On top of a combat robot's lifting arm lies a cover that keeps debris off a stretch of the two links beside the arm and carries a hook-and-loop patch, 40 wide and 64 long. The arm is 82.55 wide with a flat top 4.76 thick. It has four 3.4 mm holes, 25.4 mm on each side of its centreline and in two rows 125 mm apart; M3 x 8 screws come through them from below. The patch is centred 18 mm left of the centreline and 17 mm ahead of the rear row. The links lie between 42.5 and 58.4 mm from the centreline. With the arm down their flat tops are only 0.1 mm below the arm's top; as the arm rises they swing down and away from it. Fixed walls stand at 130 mm on each side, level with the arm's top. The cover rises with the arm and carries no lifting load, but it may be struck. One a year.

This is a flat cover that gets hit, so it should dent and not crack. I cut it by laser from 3.42 mm grade 2 titanium and paint it. It weighs about 0.54 kg.

- It is 190 mm long. Its half width is 86 mm at the rear and 100 mm at the front, so over that length it covers both links, and it stays 30 mm clear of the walls. With the arm down the links are only 0.1 mm under it, so a dent made over them while the arm is up can keep the arm from lying fully down until the cover is beaten flat.
- The four holes are tapped M3 in the plate itself. An M3 x 8 screw from below has 3.2 mm left after the arm's top, so it fills the thread without standing out, and the upper face stays smooth for the patch.
- The corners have a 2 mm radius and the piece is tumbled, so the overhanging edges do not cut hands.
- Two slots, 17 x 4.5 mm, lie near the front corners.

CAD program (build123d, mm):

```python
"""Arm plate. x = 0 is the arm's centreline, y runs forward from 115 mm behind the rear row of holes, and z = 0 is the underside, on the arm's top."""

import math
from collections import namedtuple
from build123d import *

THREAD = {3: 0.5, 4: 0.7, 5: 0.8, 6: 1.0, 8: 1.0, 10: 1.0, 16: 1.5, 20: 1.0}  # pitches; M8 and larger are fine
CLEAR = {3: 3.4, 4: 4.5, 5: 5.5, 6: 6.6}
SINK = 2.24  # ISO 10642 head, in diameters
BORE_LEAD = 0.3
PLATE_T, PLATE_Y, PLATE_X, PLATE_SLOT = 3.42, (90, 198, 280), (86, 100), (72, 262, 17, 4.5)
PLATE_SCREWS = [(s * 25.4, y) for y in (115, 240) for s in (-1, 1)]  # from below


def polar(radius, degrees, centre=(0, 0)):
    return centre[0] + radius * math.cos(math.radians(degrees)), centre[1] + radius * math.sin(math.radians(degrees))


def outline(*corners):
    """A face inside a taut band laid anticlockwise round circles (x, y, r); a negative r is hollow, none is a sharp corner."""
    corners = [(*c, 0)[:3] for c in corners]
    runs = []
    for a, b in zip(corners, corners[1:] + corners[:1]):
        out = math.degrees(math.atan2(b[1] - a[1], b[0] - a[0]) - math.asin((b[2] - a[2]) / math.dist(a[:2], b[:2]))) - 90
        runs.append((polar(a[2], out, a), polar(b[2], out, b), out))
    edges = []
    for before, c, after in zip(runs[-1:] + runs, corners, runs):
        if c[2]:
            turn = (after[2] - before[2]) % 360 - 360 * (c[2] < 0)
            edges.append(Edge.make_three_point_arc(before[1], polar(c[2], before[2] + turn / 2, c), after[0]))
        edges.append(Edge.make_line(*after[:2]))
    return Face(Wire(edges))


def oblong(x0, x1, y0, y1, r=0):
    return outline((x0 + r, y0 + r, r), (x1 - r, y0 + r, r), (x1 - r, y1 - r, r), (x0 + r, y1 - r, r))


def centred(x, y, w, h, r=0):
    return oblong(x - w / 2, x + w / 2, y - h / 2, y + h / 2, r)


def both_halves(*right):
    """An outline that is symmetric about x = 0, from its right half."""
    return outline(*right, *[(-c[0], *c[1:]) for c in reversed(right)])


def rise(face, z0, z1, mode=Mode.ADD, plane=Plane.XY):
    """Extrudes a sketch from z0 to z1 along the plane's normal."""
    extrude(plane.offset(z0) * face, z1 - z0, dir=plane.z_dir, mode=mode)


Bore = namedtuple("Bore", "kind at along d depth")
DOWN = (0, 0, -1)


def core_of(bore):
    """Diameter and full depth of the drilled hole under a blind thread or seat."""
    if bore.kind == "seat":
        return round(bore.d - 0.2, 1), bore.depth + 0.5
    return round(bore.d - THREAD[bore.d], 1), bore.depth + 2.5 * THREAD[bore.d]


def drill(bores):
    cutters = []
    for b in bores:
        line = [(b.d / 2, 0), (b.d / 2, b.depth), (0, b.depth)]
        if b.kind == "sunk":
            line = [(SINK * b.d / 2, 0), (CLEAR[b.d] / 2, (SINK * b.d - CLEAR[b.d]) / 2), (CLEAR[b.d] / 2, b.depth), (0, b.depth)]
        if b.kind in ("blind", "seat"):
            d, depth = core_of(b)
            line[2:] = [(d / 2, b.depth), (d / 2, depth), (0, depth + 0.3 * d)]
        if b.kind in ("ream", "seat", "lead"):
            line[:1] = [(b.d / 2 + BORE_LEAD, 0), (b.d / 2, BORE_LEAD)]
        section = Face(Wire.make_polygon([(0, 0, 0), *((r, 0, z) for r, z in line)]))
        cutters.append(Plane(b.at, z_dir=b.along) * Solid.revolve(section, 360, Axis.Z))
    if cutters:
        add(cutters, mode=Mode.SUBTRACT)


Plate = namedtuple("Plate", "face t bores windows", defaults=[(), ()])


def through(kind, d, t, spots):
    return [Bore(kind, (x, y, t), DOWN, d, t) for x, y in spots]


SIDES = (-1, 1)
ARM_PLATE = Plate(both_halves((PLATE_X[0] - 2, PLATE_Y[0] + 2, 2), (PLATE_X[0] + 2, PLATE_Y[1] - 2, -2), (PLATE_X[1] - 2, PLATE_Y[1] + 2, 2), (PLATE_X[1] - 2, PLATE_Y[2] - 2, 2)), PLATE_T,
                  through("tap", 3, PLATE_T, PLATE_SCREWS), [centred(s * PLATE_SLOT[0], *PLATE_SLOT[1:], 2) for s in SIDES])
flat = ARM_PLATE

with BuildPart() as piece:
    rise(flat.face, 0, flat.t)
    for window in flat.windows:
        rise(window, 0, flat.t, Mode.SUBTRACT)
    drill(flat.bores)

result = piece.part
```
